In a servo motor's encoder this part aims an LED through a code disc, keeps dust off the disc and carries the main board. Heights count from the deck of a 48 mm base, whose rim outside 45 mm lies 1 mm lower: a detector board with the light sensor, 1.6 mm thick and 31 mm wide, lies on the deck from 10 mm below the shaft's axis out to 22 mm radius, the 33 mm disc turns between 2.8 and 3.8 mm round a 14 mm hub, and the 48 mm main board lies at 12 mm; at 20 mm radius the base has a 2 mm hole at 115 degrees and pilots for 2.2 mm screws at 40, 140, 200 and 340 degrees, and the board has matching screw holes and 2 mm holes at 115 and 295 degrees. The LED, soldered to the board, has a 4.7 mm can reaching 3.7 mm down from its collar at 9.6 mm, 14.5 mm below the shaft's axis, and a socket of 11.8 x 2.1 mm hangs 4.4 mm from the board, 19.8 mm below the axis; 20,000 are needed a year.

One moulding can do all three jobs, and at 20,000 a year its pins and pillars come free with the tool. PBT with 30 % glass keeps its size when warm.

A 48 mm ring drops over the base's step and closes the disc's room. One pin below finds the base and two above find the board, so the LED, the disc's tracks and the board share one position. Four pillars take the long screws; they stand 17.4 mm from the axis and clear the disc by 0.9 mm.

The LED sits in a shelf 1.5 mm thick. A boss under it makes the guide hole 3 mm long with 0.05 mm of play, which keeps the beam upright; the top 0.5 mm is a chamfer that leads the can in. A slot in the shelf lets the board's socket through. The shelf stops 10.3 mm below the axis, clear of the hub.

The part in build123d (millimetres):

```python
"""LED holder."""

import functools
import math
from build123d import *

st_clear = 2.4
pad_at = 88
base_d = 48
base_t = 7
deck_t = 2
base_step_d = 45
base_step_h = 1
board_t, track_r, sensor_size, optical_gap = 1.6, 14.5, (5, 5, 0.9), 0.3
pin_d, pin_play, board_pin_h = 2, 0.05, 4.5  # moulded pins that locate the holder and the main board
header_pins = 9
header_pitch = 1.27
header_y = -19.8
header_w = 2.1
disc_t = 1
holder_h, pillar_r, pillar_d, pillar_turns, pin_turns = 12, 20, 5.2, (40, 140, 200, 340), (115, 295)
shelf_w, shelf_t, led_boss_d, led_gap = 24, 1.5, 7, 1
led_d = 4.7
led_can_h = 3.7
led_lens = (4, 1.1)
base_top = pad_at + base_t
disc_at = base_top + board_t + sensor_size[2] + optical_gap
led_seat_at = disc_at + disc_t + led_gap + led_lens[1] + led_can_h
MIN = (Align.CENTER, Align.CENTER, Align.MIN)
MAX = (Align.CENTER, Align.CENTER, Align.MAX)


def polar(r, angle):
    return r * math.cos(math.radians(angle)), r * math.sin(math.radians(angle))


holder_holes = [polar(pillar_r, turn) for turn in pillar_turns]
holder_pins = [polar(pillar_r, turn) for turn in pin_turns]


def turned(*profile, mode=Mode.ADD):
    """Revolves a profile of (radius, z) about Z, in the part that is being built."""
    with BuildSketch(Plane.XZ, mode=Mode.PRIVATE) as section:
        Polygon(*profile, align=None)
    return revolve(section.sketch, Axis.Z, mode=mode)


def drilled(places, d, z0, z1):
    with Locations([(x, y, z0) for x, y in places]):
        Cylinder(d / 2, z1 - z0, align=MIN, mode=Mode.SUBTRACT)


def locating_pin(d, h):
    """Stands on z = 0, with a tapered tip."""
    with BuildPart(mode=Mode.PRIVATE) as pin:
        turned((0, 0), (d / 2, 0), (d / 2 - 0.01 * h, h - 0.6), (d / 2 - 0.35, h), (0, h))
    return pin.part


turned_over = Rot(180, 0, 0)


@functools.cache
def make_led_holder():
    """A dust ring round the disc, with four pillars and two pins for the main board and a shelf for the LED. Parted at the LED's seat."""
    r, inner_r, seat = base_d / 2, base_step_d / 2 + 0.1, led_seat_at - base_top
    with BuildPart() as holder:
        with BuildSketch(Plane.XY.offset(-base_step_h)):
            Circle(r)
        extrude(amount=holder_h + base_step_h, taper=0.6)
        turned((0, -base_step_h), (inner_r + 0.2, -base_step_h), (inner_r, 0), (0, 0), mode=Mode.SUBTRACT)
        with BuildSketch() as room:
            Circle(inner_r)
            for turns, d in ((pillar_turns, pillar_d), (pin_turns[:1], pin_d + 0.6)):
                with Locations([Rot(0, 0, turn) * Pos(pillar_r + 2, 0) for turn in turns]):
                    SlotOverall(d + 4, d, mode=Mode.SUBTRACT)
        extrude(amount=seat, taper=0.6, mode=Mode.SUBTRACT)
        extrude(Pos(0, 0, holder_h) * room.sketch, seat - holder_h, taper=3, mode=Mode.SUBTRACT)
        with BuildSketch(Plane.XY.offset(seat)) as shelf:
            with Locations((0, -track_r + led_boss_d / 2 + 0.7)):
                Rectangle(shelf_w, r, align=(Align.CENTER, Align.MAX))
            fillet(shelf.vertices().group_by(Axis.Y)[-1], 2)
            Circle(inner_r + 0.5, mode=Mode.INTERSECT)
            with Locations((0, header_y)):
                RectangleRounded(header_pins * header_pitch + 1.2, header_w + 0.7, 0.5, mode=Mode.SUBTRACT)
        extrude(amount=-shelf_t, taper=3)
        with Locations((0, -track_r, seat - shelf_t)):
            Cone(led_boss_d / 2 - 0.1, led_boss_d / 2, shelf_t, align=MAX)
        drilled([(0, -track_r)], led_d + pin_play, seat - 2 * shelf_t, seat)
        with Locations((0, -track_r, seat)):
            Cone((led_d + pin_play) / 2, led_d / 2 + 0.25, 0.5, align=MAX, mode=Mode.SUBTRACT)
        with Locations((*holder_pins[1], seat)):
            Cone(pin_d / 2 + 0.4, pin_d / 2 + 0.3, holder_h - seat, align=MIN)
        with Locations([(x, y, holder_h) for x, y in holder_pins]):
            add(locating_pin(pin_d - pin_play, board_pin_h))
        with Locations(Pos(*holder_pins[0]) * turned_over):
            add(locating_pin(pin_d - pin_play, deck_t))
        with Locations(holder_holes):
            Cone(st_clear / 2 + 0.12, st_clear / 2, holder_h, align=MIN, mode=Mode.SUBTRACT)
    return holder.part


result = make_led_holder()
```
